Behind a relay's coil we need an insulator that also holds the wires of the voltage LED. Datum: the core's axis at the yoke's front face.

The yoke's back is 15.8 mm wide and 1.5 mm thick. Its top leg lies 8.8 mm above the axis and narrows to 12 mm from 3.7 mm forward. The bobbin is clamped 0.7 mm ahead of the yoke, round a 4.5 mm core. The winding, 14.2 mm across, ends 13.45 mm forward.

Under it, 10 mm forward, stand 230 V blades 2.7 mm wide, the nearest two 2.2 mm each side, their tops 9.7 mm below the axis. Block the direct path from these two to the winding; the bobbin has an arched slot for this at radii of 7.15 to 8.15 mm.

Two LED wires, 0.45 mm thick, run down 8.15 mm to one side, 5.4 and 6.7 mm forward. They are fitted sideways, and their solder joints begin 4.2 mm below the axis. The cover's walls are 8.9 mm each side.

It must be V-0. Yearly need: 1,000,000.

One moulding can separate the winding from the yoke, the live blades and the LED's wires. Polyamide 6 suits it, since the wire seats must give a little and spring back.

The back plate fills the 0.7 mm between yoke and bobbin, and the core passes through a 4.6 mm hole. Wings 15.9 mm apart straddle the yoke and locate the piece with 0.05 mm each side.

A curved floor, 0.8 mm thick, runs forward through the bobbin's slot. Seen from the core's axis, the far corners of the two nearest blades lie 20° from straight down, so the floor extends to 22° each side.

On the LED's side the wing is 1.5 mm thick. Its open ducts leave 0.6 mm of plastic between wires and winding. At the top each wire is pushed through a 0.27 mm mouth into a 0.37 mm seat, which grips it. The ducts stop 3.7 mm below the axis, just above the solder joints.

The model, in CadQuery:

```python
"""Holder.

+x is forward and +z is up. The brief's datum, the core's axis at the yoke's front face, lies at x = -10.7, y = 0, z = 23.7.
"""

from math import radians, tan
import cadquery as cq

DRAFT = 0.5
PRESS = 0.08  # interference of the LED's wires in their seats
PLAY = 0.1
SIDES = (-1, 1)
AXIS_Z = 23.7
YOKE_X = -12.2
YOKE_T = 1.5
YOKE_W = 15.8
YOKE_FACE = YOKE_X + YOKE_T
PIVOT_X = 4.7
WAIST_W = 12
WAIST_X = (-7, 2.2)
CORE_D = 4.5
POLE_T = 0.8
RESIDUAL = 0.05
HOLDER_T, HOLDER_W, HOLDER_Z = 0.7, 17.6, (13.3, 32.4)
FLANGE_T = 0.8
PAD_T = 0.3
BOBBIN_X = (YOKE_FACE + HOLDER_T, PIVOT_X - RESIDUAL - POLE_T)
WINDING_X = (BOBBIN_X[0] + FLANGE_T, BOBBIN_X[1] - FLANGE_T - PAD_T)
WINDING_D = 14.2
APRON_R, APRON_ANGLE = WINDING_D / 2 + 0.15, 22  # the holder's floor between winding and common blades
LEAD_D = 0.45
CATHODE_X, ANODE_X, RISER_Y, DUCT_Z = -5.3, -4, 8.15, 20  # the LED's leads, and the lower end of their ducts in the holder


def patch(plane, offset, u, v):
    """A rectangle between two limits each way."""
    return (
        cq.Workplane(plane)
        .workplane(offset=offset)
        .center(sum(u) / 2, sum(v) / 2)
        .rect(abs(u[1] - u[0]), abs(v[1] - v[0]))
    )


def span(width, middle=0):
    return middle - width / 2, middle + width / 2


def apron(length):
    """The holder's floor, which curves round the underside of the winding."""
    section = cq.Workplane("YZ", origin=(BOBBIN_X[0], 0, AXIS_Z))
    foot = AXIS_Z * tan(radians(APRON_ANGLE))
    outside = section.circle(APRON_R + HOLDER_T + PLAY).extrude(length, taper=DRAFT)
    bore = section.circle(APRON_R).extrude(length, taper=-DRAFT)
    wedge = (
        section.polyline([(0, 0), (-foot, -AXIS_Z), (foot, -AXIS_Z)])
        .close()
        .extrude(length, taper=DRAFT)
    )
    return outside.cut(bore).intersect(wedge)


low, top = HOLDER_Z
inside, front = YOKE_W + PLAY, WAIST_X[0]

# back plate
holder = patch("YZ", YOKE_FACE, span(inside + 0.2), HOLDER_Z).extrude(HOLDER_T)
holder = holder.cut(
    cq.Workplane("YZ", origin=(YOKE_FACE, 0, AXIS_Z))
    .circle((CORE_D + PLAY) / 2)
    .extrude(HOLDER_T)
)
holder = holder.edges("<X and >Z").chamfer(0.5)

# wings
for side in SIDES:
    width = (side * inside / 2, side * HOLDER_W / 2)
    holder = holder.union(
        patch("YZ", BOBBIN_X[0], width, HOLDER_Z).extrude(front - BOBBIN_X[0], taper=DRAFT)
    )
    holder = holder.union(
        patch("YZ", BOBBIN_X[0], width, HOLDER_Z).extrude(YOKE_X + 0.2 - BOBBIN_X[0])
    )
holder = holder.cut(
    cq.Workplane("XZ")
    .polyline([(BOBBIN_X[0], low), (front, low), (front, low + 5)])
    .close()
    .extrude(HOLDER_W, both=True)
)

# roof, and a thick far wing between winding and LED leads
reach = ANODE_X + 0.8 - BOBBIN_X[0]
roof = patch(
    "YZ", BOBBIN_X[0], (-(inside + 0.2) / 2, HOLDER_W / 2), (top - HOLDER_T, top)
).extrude(reach, taper=DRAFT)
far_wing = patch(
    "YZ", BOBBIN_X[0], (WINDING_D / 2 + 2 * PLAY, HOLDER_W / 2), (DUCT_Z, top)
).extrude(reach, taper=DRAFT)
holder = holder.union(roof.union(far_wing))

# only the far corner runs on; it grips the leads
holder = holder.cut(
    patch("XY", top, (front, 0), (-HOLDER_W, WAIST_W / 2)).extrude(-HOLDER_T)
)
for x in (CATHODE_X, ANODE_X):
    grip = (
        cq.Workplane("XY", origin=(x, RISER_Y, top))
        .circle((LEAD_D - PRESS) / 2)
        .extrude(-HOLDER_T)
    )
    slit = patch("XY", top, span(0.6 * LEAD_D, x), (RISER_Y, RISER_Y + 2)).extrude(-HOLDER_T)
    holder = holder.cut(grip.union(slit))

# their ducts
for x in (CATHODE_X, ANODE_X):
    holder = holder.cut(
        patch(
            "XY", DUCT_Z, span(LEAD_D + 2 * PLAY, x), (RISER_Y - LEAD_D / 2, HOLDER_W)
        ).extrude(top - HOLDER_T - DUCT_Z)
    )

# floor
holder = holder.union(apron(WINDING_X[1] - 2 * PLAY - BOBBIN_X[0]))

result = holder
```
